A cabinet servo drive, 252 mm high and 180 deep, needs a cover over its live boards that lets a bottom fan's air through and comes off only with a tool; 10,000 a year. Measured as depth from the front, distance from the right side and height, it closes against a metal plate 53 to 57 from the right, whose top and bottom edges carry 2 mm barbs at depth 104 to 114, catching at 50 from the right, and a lug for an M3 screw from below at depth 152, 47 from the right and 4.8 up. The plate is as high as the drive, but its edge is cut back 2.9 mm at depth 98 to 120 on top and 28.5 to 140 below, so that the cover can lap over it. Its rear flange, at depth 175.5 to 180, stops 2.4 from the right up to a height of 239.5. A front panel ends at depth 23 and hooks in at 27.3, at heights 38 to 52 and 196 to 210 on the right and 21 to 35 from the right in the roof; boards with their screw heads start 3.4 from the right, and an M5 mounting screw at depth 175.5, 6 from the right and 245.5 up, must be reached from the front.

The cover slides on from the right, so it is a channel with one side wall, roof and floor, moulded in that direction from flame-retardant PC-ABS with 2.2 mm walls. Slides form the slots in roof and floor.

Windows in roof and floor snap over the plate's barbs. Slits on both sides of each window free a tongue 15.8 mm wide, but it is only 10.5 mm long and 2 thick. Lifting it alone over the barb's 1.5 mm catch would strain it by 1.5 × 2 × 1.5 / 10.5² = 4%, so it is mostly the roof and floor that bend: they reach 50 mm from the side wall, are free at the rim and are strained by only 0.2%. The M3 screw then locks the shell; its head lies in a recess 3 mm deep, so the drive's underside stays flat.

The top right corner is hollowed to 11.5 × 13 mm round the mounting screw. The hollow slopes in over 64 mm, so a ball-ended key reaches the screw at a slant while the space in front stays free for the boards. Four banks of eight louvres in the side and rows of 2.2 mm slots in roof and floor pass the air. Three more windows take the front panel's hooks.

CAD program (build123d, mm):

```python
"""Case shell."""

import math
from functools import cache
from build123d import *

DEPTH = 180
HEIGHT = 252
WALL, GAP = 2.2, 0.2
PLATE_FROM = 53
PLATE_TO = 57
END_WALL = 4.5
SHELL_LAP, COVER_LAPS = (98, 120), ((28.5, 44), (125, 140))  # depths where this shell's roof, and that of a second cover on the plate's other side, lie over the plate's edge
FLOOR_LAP = (COVER_LAPS[0][0], COVER_LAPS[1][1])
SHELL_BARB, SHELL_CATCH = (104, 114), 50
BARB_WINDOW = 3.5
SHELL_SCREW, SHELL_WELL, SHELL_LUG_Z = (152, 47), (8, 3), (4.8, 11)  # a screw from below locks the shell; the well's width and depth
PANEL_DEPTH = 23
HOOKS_Z, HOOK_TOP_Y, HOOK_CATCH = ((38, 52), (196, 210)), (21, 35), 27.3
LOUVRE_X, LOUVRE_PITCH, LOUVRE_W, LOUVRES = 130, 5.6, 3, 8
LOUVRE_BANKS = ((18, 58), (66, 119), (128, 182), (190, 232))
VENT_X, VENT_PITCH, VENT_W, VENT_ROWS = 42, 5.5, 2.2, ((4, 24), (30, 44))
VENT_PLACES, SHORT_VENTS, SHORT_VENT_END = (*range(6), *range(7, 23)), range(10, 15), 40
SCOOP = ((98, 0), (112, 0.36), (128, 0.68), (145, 0.9), (162, 1), (181, 1))  # x, share of the full depth
SCOOP_W, SCOOP_H = 11.5, 13
SUB = Mode.SUBTRACT


def mid(span):
    return (span[0] + span[1]) / 2


def outline(points, plane=Plane.XY):
    """A face through (u, v) or (u, v, corner radius)."""
    face = Face(Wire.make_polygon([p[:2] for p in points]))
    for u, v, radius in (p for p in points if len(p) == 3):
        face = face.fillet_2d(radius, [face.vertices().sort_by_distance((u, v, 0))[0]])
    return plane * (face if face.normal_at().Z > 0 else -face)


def prism(x, y, z, pull=None, draft=1.0):
    """A box over three spans. With pull (0, 1, 2: X, Y, Z) it narrows by the draft from the first end of that span to the second."""
    spans = (x, y, z)
    if pull is None:
        return Solid.make_box(*(abs(b - a) for a, b in spans), Plane(origin=tuple(min(s) for s in spans)))
    u, v = (s for k, s in enumerate(spans) if k != pull)
    ends = []
    for at in spans[pull]:
        less = abs(at - spans[pull][0]) * math.tan(math.radians(draft))
        corners = [[u[0] + less, v[0] + less], [u[1] - less, v[0] + less], [u[1] - less, v[1] - less], [u[0] + less, v[1] - less]]
        ends.append(Wire.make_polygon([(*c[:pull], at, *c[pull:]) for c in corners]))
    return Solid.make_loft(ends, ruled=True)


def slab(x, y, z, mode=Mode.ADD, pull=None, draft=1.0):
    add(prism(x, y, z, pull, draft), mode=mode)


BACK_FACE = DEPTH - END_WALL
WELL_X = (SHELL_SCREW[0] - SHELL_WELL[0] / 2, SHELL_SCREW[0] + SHELL_WELL[0] / 2)
SHELL_FRONT, SHELL_REAR, SHELL_RIM = PANEL_DEPTH + GAP, BACK_FACE - GAP, PLATE_FROM - GAP


def scoop(grow):
    """The hollow that lets a driver reach the upper mounting screw; grow adds the wall."""
    sections = []
    for x, share in SCOOP:
        y, z = share * SCOOP_W + 0.6 * (1 - share) + grow, HEIGHT - share * SCOOP_H - 0.6 * (1 - share) - grow
        sections.append(outline([(y - 30, z - 1.5), (y, z + 0.5, 4 + grow), (y, z + 30), (y - 30, z + 30)], Plane.YZ.offset(x)).outer_wire())
    return Solid.make_loft(sections)


def channel(x, side, rim):
    """The room inside a shell: open toward the rim, with half a degree of draft on roof and floor."""
    way = math.copysign(1, rim - side)
    root, lip = side + way * WALL, rim + way * 10
    thick, thin = WALL + 0.25, WALL + 0.25 - abs(lip - root) * math.tan(math.radians(0.55))
    return Solid.extrude(outline([(root, thick, 1), (lip, thin), (lip, HEIGHT - thin), (root, HEIGHT - thick, 1)], Plane.YZ.offset(x[0])), (x[1] - x[0], 0, 0))


@cache
def shell_room():
    return channel((0, DEPTH + 20), 0, SHELL_RIM) - scoop(WALL)


def scoop_depth(x):
    (x0, a), (x1, b) = next(pair for pair in zip(((0, 0), *SCOOP), SCOOP) if pair[1][0] >= x)
    return SCOOP_W * (a + (b - a) * (x - x0) / (x1 - x0))


def vents(places, z):
    """Slots (x, y span, width) through a roof or floor."""
    with BuildSketch(Plane.XY.offset(z[0])) as sketch:
        for x, y, width in places:
            with Locations((x, mid(y))):
                Rectangle(width, y[1] - y[0])
    extrude(sketch.sketch, z[1] - z[0], mode=SUB)


ROOF, FLOOR = (HEIGHT - 3, HEIGHT), (0, 3)
WELL_HOLE = Solid.make_cylinder(1.7, SHELL_LUG_Z[0] + 1, Plane(origin=(*SHELL_SCREW, 0)))
WELL_ROOM = prism(WELL_X, (WALL + 1, PLATE_TO), (0, SHELL_WELL[1]), 2, 3)


@cache
def make_case_shell():
    with BuildPart() as part:
        extrude(outline([(0, 0, 1.5), (PLATE_TO, 0), (PLATE_TO, HEIGHT), (0, HEIGHT, 1.5)], Plane.YZ.offset(SHELL_FRONT)), DEPTH - SHELL_FRONT)
        add(scoop(0), mode=SUB)
        add(shell_room(), mode=SUB)
        slab((SHELL_REAR, DEPTH), (WALL, PLATE_TO), (0, HEIGHT), SUB)
        slab((SHELL_REAR, DEPTH), (0, WALL), (HEIGHT - SCOOP_H + 0.3, HEIGHT), SUB)
        for x in ((0, FLOOR_LAP[0] + GAP), (FLOOR_LAP[1] - GAP, DEPTH)):
            slab(x, (SHELL_RIM, PLATE_TO), FLOOR, SUB)
        for x in ((0, SHELL_LAP[0] + GAP), (SHELL_LAP[1] - GAP, DEPTH)):
            slab(x, (SHELL_RIM, PLATE_TO), ROOF, SUB)
        rise = (PLATE_FROM - WALL) * math.tan(math.radians(1))
        slab((WELL_X[0] - 2.5, WELL_X[1] + 2.5), (WALL, SHELL_RIM), (0.5, SHELL_LUG_Z[0] + rise), pull=1)
        add([WELL_ROOM, WELL_HOLE], mode=SUB)
        with BuildSketch(Plane.XZ):
            for bank in LOUVRE_BANKS:
                with Locations([(LOUVRE_X + k * LOUVRE_PITCH, mid(bank)) for k in range(LOUVRES)]):
                    SlotOverall(bank[1] - bank[0], LOUVRE_W, rotation=90)
            with Locations([(HOOK_CATCH + 1.4, mid(z)) for z in HOOKS_Z]):
                Rectangle(3, HOOKS_Z[0][1] - HOOKS_Z[0][0] + 2 * GAP)
        extrude(amount=-WALL, mode=SUB)
        places, (outer, inner) = {k: VENT_X + k * VENT_PITCH for k in VENT_PLACES}, VENT_ROWS
        window = SHELL_CATCH - BARB_WINDOW
        latch = [(mid(SHELL_BARB), (window, SHELL_CATCH + 0.1), SHELL_BARB[1] - SHELL_BARB[0]), *((mid(SHELL_BARB) + side * 8.5, (window, PLATE_TO), 1.2) for side in (-1, 1))]
        vents([(x, (outer[0] + scoop_depth(x), outer[1]), VENT_W) for x in places.values()], ROOF)
        vents([(x, (inner[0], SHORT_VENT_END) if k in SHORT_VENTS else inner, VENT_W) for k, x in places.items()], ROOF)
        vents([*latch, (HOOK_CATCH + 1.4, (HOOK_TOP_Y[0] - GAP, HOOK_TOP_Y[1] + GAP), 3)], ROOF)
        vents([*latch, *((x, y, VENT_W) for x in places.values() for y in VENT_ROWS if x < WELL_X[0] - 5)], FLOOR)
    return part.part


result = make_case_shell()
```
